Between two crossbars at the front of a carrier's load frame, a panel closes the gap and carries the emergency stop. The bars are 30 mm square tubes, 740 mm long between the frame's two posts, with centres 108 mm apart, and the panel is welded between them. With the middle of the gap as the datum, the stop's box, 66 mm square, stands in front at 85 mm to the left, with M5 threads in its back 25 mm to either side of its centre; a hand may strike it with 150 N, crates lean on the bars only, the machine stands in the rain, and one panel is needed for each of 20 carriers a year.

The only real load is the blow on the stop button. Sheet of 1.5 mm, held along both long edges, is stiff enough: 150 N x 78 mm / 8 = 1.5 N m, and over a 100 mm wide strip that is 39 MPa. S235 welds to the bars and is coated with them.

The blank is a plain rectangle of 739 x 77 mm. The opening between bars and posts is 740 x 78 mm, and a blank of that size would have no play: where the tubes' tolerance or the welds' shrinkage makes the opening smaller, it wouldn't go in. The smaller blank leaves 0.5 mm at each edge; the weld bridges it along the bars, and the ends at the posts stay free. It needs no folds, because the tubes stiffen its edges.

Two 5.5 mm holes at 60 and 110 mm to the left take the box's screws from behind. Six slots on each side, 68 x 7 mm at 48 degrees, cost only laser time. They keep about 10 mm from the panel's upper edge and 14.5 mm from each other, and they begin 20 mm outside the stop's box, so the struck area stays whole.

CAD program (OpenSCAD, mm):

```openscad
// Front panel.

$fn = 96;

TUBE = 30;
RACK_W = 800;
BAR_L = RACK_W - 2 * TUBE;
HOOP_BAR_ZS = [611, 719];
PANEL_T = 1.5;
PANEL_PLAY = 0.5;  // at each edge, to bars and posts
PANEL_SLOTS = 6;
PANEL_SLOT_X = 162;
PANEL_SLOT_PITCH = 29;
PANEL_SLOT = [68, 7];
PANEL_SLOT_ANGLE = 48;
FRONT_STOP_X = -85;
STOP_BOX_SCREWS = [-25, 25];
CLEARANCE = 5.5;  // M5

// Round holes.
module holes(points, d) {
    for (p = points)
        translate(p) circle(d = d);
}

// Slot with round ends, size = [overall length, width].
module slot(size) {
    hull()
        for (s = [-1, 1])
            translate([s * (size[0] - size[1]) / 2, 0]) circle(d = size[1]);
}

rotate([90, 0, 0])
    linear_extrude(height = PANEL_T, center = true)
        difference() {
            square([BAR_L - 2 * PANEL_PLAY,
                    HOOP_BAR_ZS[1] - HOOP_BAR_ZS[0] - TUBE - 2 * PANEL_PLAY], center = true);
            for (s = [-1, 1], k = [0 : PANEL_SLOTS - 1])
                translate([s * (PANEL_SLOT_X + k * PANEL_SLOT_PITCH), 2])
                    rotate(s * PANEL_SLOT_ANGLE)
                        slot(PANEL_SLOT);
            holes([for (x = STOP_BOX_SCREWS) [FRONT_STOP_X + x, 0]], CLEARANCE);
        }
```
